Two greased gears of a small servo turn one above the other on a fixed upright pin, which is to be designed here. Taking the deck's top as zero, the pin is held in a brass bush from −2 mm to +0.3 mm, countersunk over the upper 0.3 mm, and the pin's top is guided by a sleeve of 1.51 mm bore from 10.7 to 12.8 mm, countersunk over its first 0.3 mm. The gears fill the height between. Their bores and the bush's will be finished to suit the pin, but the smaller gear has a root circle of only 2.8 mm. At stall, 333 N acts at 6 mm and 141 N at 10 mm, both in the same direction.

Bending decides this pin. With both ends taken as free, the larger force sits over a moment of about 0.98 N·m. A plain 1.5 mm pin, matching the sleeve, would see nearly 3,000 MPa and bend. At 2.015 mm the figure is 1,200 MPa, and the held foot lowers it further. Going thicker would eat into the small gear, which already keeps only about 0.39 mm between bore and tooth root.

So the body is 2.015 mm and only the tip is 1.5 mm. A sharp step there would concentrate the stress, so a ground 1 mm radius joins the two and ends at 11 mm, where the sleeve's countersink ends.

I turn it from 100Cr6, harden it to 60 HRC and grind it, since the gears run directly on it. It is 14.6 mm long. The foot has a slim lead-in and is 0.015 mm tight in a 2 mm bush.

The model, in OpenSCAD:

```openscad
// Centre pin. Its foot is z = 0, 2 mm below the deck's top; DECK_Z, PIN_TOP and BLEND_Z are heights in the whole servo.

$fn = 96;

DECK_Z = 25.2;
EDGE = 0.15;
LEAD_IN = 0.3;
RAMP = 30;
PIN_D = 1.5;
PIN_TOP = 37.8;
PIN_PRESS = 0.015;
BUSH_BORE = 2;
BLEND_Z = 36.2;  // the centre pin's body blends into its tip: at stall, with the foot held, about 860 MPa there, notch included, and 930 in the body
BLEND_R = 1;
BUSH_L = 2;
CENTRE_PIN_D = BUSH_BORE + PIN_PRESS;
RAMP_W = LEAD_IN * tan(RAMP);

length = PIN_TOP - DECK_Z + BUSH_L;
body = CENTRE_PIN_D / 2;
tip = PIN_D / 2;

blend_height = BLEND_Z - DECK_Z + BUSH_L;
blend_angle = acos(1 - (body - tip) / BLEND_R);
blend_steps = 16;

// The hollow blend, from the body up to the tip.
blend = [
    for (i = [blend_steps:-1:0])
        let (a = blend_angle * i / blend_steps)
            [tip + BLEND_R * (1 - cos(a)), blend_height - BLEND_R * sin(a)]
];

module pin() {
    rotate_extrude()
        polygon(concat(
            [
                [tip, length - EDGE],
                [tip - EDGE, length],
                [0, length],
                [0, 0],
                [body - RAMP_W, 0],
                [body, LEAD_IN]
            ],
            blend
        ));
}

pin();
```
